A robot's white column has a sloping top, and a black cylinder rises through it. A white wall is wanted round the cylinder's back and sides, to finish the opening and lead the eye down into the column's front edges.

Datum: the cylinder's axis; heights from the floor, in mm.

- Cylinder above: 127 outside radius, 3 thick, cut to suit the part and flush with it, up to 1,345.
- Sloping top: 9 thick, and 12 round its opening, where a lip hangs 3 below; upper face at 1,253 on the axis, rising 10° forward. Its opening clears the 127 radius.
- Black front panel: covers 54° either side of the front, up to 1,302.
- White strips below: 54° to 82° from the front, radius 127, ending just under 1,130.
- Column shell: meets the part 79° from the front, where it can be bonded.
- It carries no load but a hand. 100 a year.

The part shares the cylinder's 127 mm radius, so it bends in one direction only. It can be cut flat by laser from 3 mm white ABS and rolled hot over a form, with no mould.

It wraps 126° each way from the back, up to the black panel. Its upper edge runs parallel to the sloping top, about 35 mm above it, and reaches about 1,296 mm near the front, just under the panel's edge. The two front corners are rounded with a 28 mm radius.

Behind, the wall stops 8 mm below the underside of the top, which is 5 mm below the lip round its opening. That hides its lower edge and leaves the space inside the column open. Only the two front legs, from 82° to 54°, run on down to 1,130 mm, where they meet the white strips. The legs are also where the part is bonded to the shell.

CAD program (CadQuery, mm):

```python
"""Surround. X is forward and z is the height from the floor; the cylinder's axis stands at x = 105 (MAST_X), y = 0."""

import math
import cadquery as cq

WALL = 3
REAR_X = 232
REAR_TOP_Z = 1193
SLOPE = 10
TOP_T = 9
MAST_X = 105
SPINE_R = 127
SPINE_END = 54
CROWN_Z = 1345
SURROUND_RISE, SURROUND_CORNER, SURROUND_LEG, SURROUND_Z = 35, 28, 82, 1130  # its legs end at SURROUND_Z, where the white strips carry on downward


def sin(degrees):
    return math.sin(math.radians(degrees))


def cos(degrees):
    return math.cos(math.radians(degrees))


def polar(r, angle):
    return r * cos(angle), r * sin(angle)


def top_z(x):
    return REAR_TOP_Z - TOP_T + (x + REAR_X) * sin(SLOPE) / cos(SLOPE)


def trim(half, rise, far):
    """A tool that takes the wall away from the sloping edge to far, and leaves a square edge as the laser does."""
    def section(angle):
        edge = top_z(MAST_X + SPINE_R * cos(angle)) + rise
        corners = ((SPINE_R + 1, edge), (SPINE_R - WALL - 1, edge), (SPINE_R - WALL - 1, far), (SPINE_R + 1, far))
        return cq.Wire.makePolygon([cq.Vector(MAST_X + r * cos(angle), r * sin(angle), z) for r, z in corners], close=True)

    n = 4 + round(2 * half / 8)
    return cq.Solid.makeLoft([section(180 - half + 2 * half * k / n) for k in range(n + 1)])


# The white wall round the cylinder: its upper edge slopes, and its front corners are round.
inner_r = SPINE_R - WALL
surround = (
    cq.Workplane("XY", origin=(MAST_X, 0, SURROUND_Z))
    .moveTo(*polar(SPINE_R, SPINE_END))
    .threePointArc((-SPINE_R, 0), polar(SPINE_R, -SPINE_END))
    .lineTo(*polar(inner_r, -SPINE_END))
    .threePointArc((-inner_r, 0), polar(inner_r, SPINE_END))
    .close()
    .extrude(CROWN_Z - SURROUND_Z)
    .cut(trim(180 - SPINE_END + math.degrees(2 / SPINE_R), TOP_T + SURROUND_RISE, CROWN_Z + 5))
)

r = SURROUND_CORNER
corner = top_z(MAST_X + SPINE_R * cos(SPINE_END)) + TOP_T + SURROUND_RISE + 0.3
waste = [
    (r / 2 + 0.3, 0),
    (r / 2 + 0.3, -1.5 * r),
    (r, -1.5 * r),
    (r, r),
    (-1.5 * r, r),
    (-1.5 * r, -2 * r * sin(SLOPE) * sin(SPINE_END + 6)),
]
profile = (
    cq.Sketch()
    .polygon([*waste, waste[0]])
    .vertices(cq.selectors.NearestToPointSelector((*waste[0], 0)))
    .fillet(r)
)
angle = SPINE_END + math.degrees(r / 2 / SPINE_R)
seat = cq.Plane(
    origin=(MAST_X + SPINE_R * cos(angle), -SPINE_R * sin(angle), corner),
    xDir=(sin(angle), cos(angle), 0),
    normal=(cos(angle), -sin(angle), 0),
)
tool = cq.Workplane(seat).workplane(offset=-14).placeSketch(profile).extrude(17)
surround = surround.cut(tool).cut(tool.mirror("XZ"))

surround = surround.cut(trim(180 - SURROUND_LEG, -8, SURROUND_Z - 5))  # open inside the shell

result = surround
```
